Datum for this one is the console's pivot, x rearward, z up. The console of a standing robot turns on a 10 mm pin above a tilting steel mast, and a pair of these pieces joins pin and mast.

The mast is a rectangular tube with a 3 mm wall. Its open top lies at z = -40 and spans x = -40 to x = +20; it is 80 mm wide across. The console's fork turns between the pair, whose inner faces must stand 43 mm apart. The console's underside lies 52 mm above the pin, and the mast tilts 43° under it. The fork also holds the pin of a levelling link, whose 16 mm head and nut stand out sideways into the plane of these pieces. Seen from the mast, that pin swings from x = -24, z = 14 to x = -27, z = -6 as the mast tilts.

A cable clamp with an M5 screw is needed on each piece at x = -2, z = -26. A user slumped on the console puts 1.25 kN down on each. Yearly need: 2,000.

Two plates have to stand upright in an open tube end, at the right height and in line. I cut them from 6 mm S355 by laser and let the outline do most of the locating. A tongue 53.2 mm wide drops 25 mm into the tube's 54 mm inside, with 0.4 mm of play at each end. Shoulders 60 mm wide rest on the rim and set the pin's height before welding. Nothing in the outline sets the gap between the plates or keeps them from leaning sideways, so both are clamped to a 43 mm spacer block while they are tacked.

Above the rim the plate narrows to a 14 mm radius round the pin, well under the console. Its front edge there, at x = -14, stays 5 mm clear of the link pin's head and nut. The pin bears 1,250 / (10 x 6) = 21 MPa. Its hole is reamed through both plates in line after welding, with a 0.5 mm lead-in chamfer. The M5 thread for the clamp is cut straight into the plate, so no nut has to be held inside the fork.

The model, in CadQuery:

```python
"""Head lug. Two of them stand in the mast's top. The origin is the console's pivot. Drawn lying flat: y here is up on the robot, and z runs through the plate's thickness"""

import math
import cadquery as cq

LEAD_IN = 0.5

HEAD = (108, 1040)  # the console turns about this, on top of the mast
PIN_D = 10
WELD_PLAY = 0.4
TUBE_WALL = 3
FORK_T = 6
MAST_X = (68, 128)
MAST_Z = (635, 1000)
HEAD_CLIP = (HEAD[0] - 2, HEAD[1] - 26)
EYE_R = 14

front, back, top, wall = MAST_X[0] - HEAD[0], MAST_X[1] - HEAD[0], MAST_Z[1] - HEAD[1], TUBE_WALL + WELD_PLAY
shoulder = top + 7

# where the slanting flank from the back shoulder touches the round eye
touch = math.atan2(shoulder, back) + math.acos(EYE_R / math.hypot(back, shoulder))

lug = (
    cq.Workplane("XY")
    .moveTo(front + wall, top - 25)
    .lineTo(back - wall, top - 25)
    .lineTo(back - wall, top)
    .lineTo(back, top)
    .lineTo(back, shoulder)
    .lineTo(EYE_R * math.cos(touch), EYE_R * math.sin(touch))
    .threePointArc((0, EYE_R), (-EYE_R, 0))
    .lineTo(-EYE_R, shoulder)
    .lineTo(front, shoulder)
    .lineTo(front, top)
    .lineTo(front + wall, top)
    .close()
    .extrude(FORK_T)
)

# the pin's hole, with a chamfer at its mouth
lug = lug.faces(">Z").workplane(origin=(0, 0, 0)).cskHole(PIN_D, PIN_D + 2 * LEAD_IN, 90)
lug = (
    lug.faces(">Z")
    .workplane(origin=(0, 0, 0))
    .pushPoints([(HEAD_CLIP[0] - HEAD[0], HEAD_CLIP[1] - HEAD[1])])
    .hole(5)
)

result = lug
```
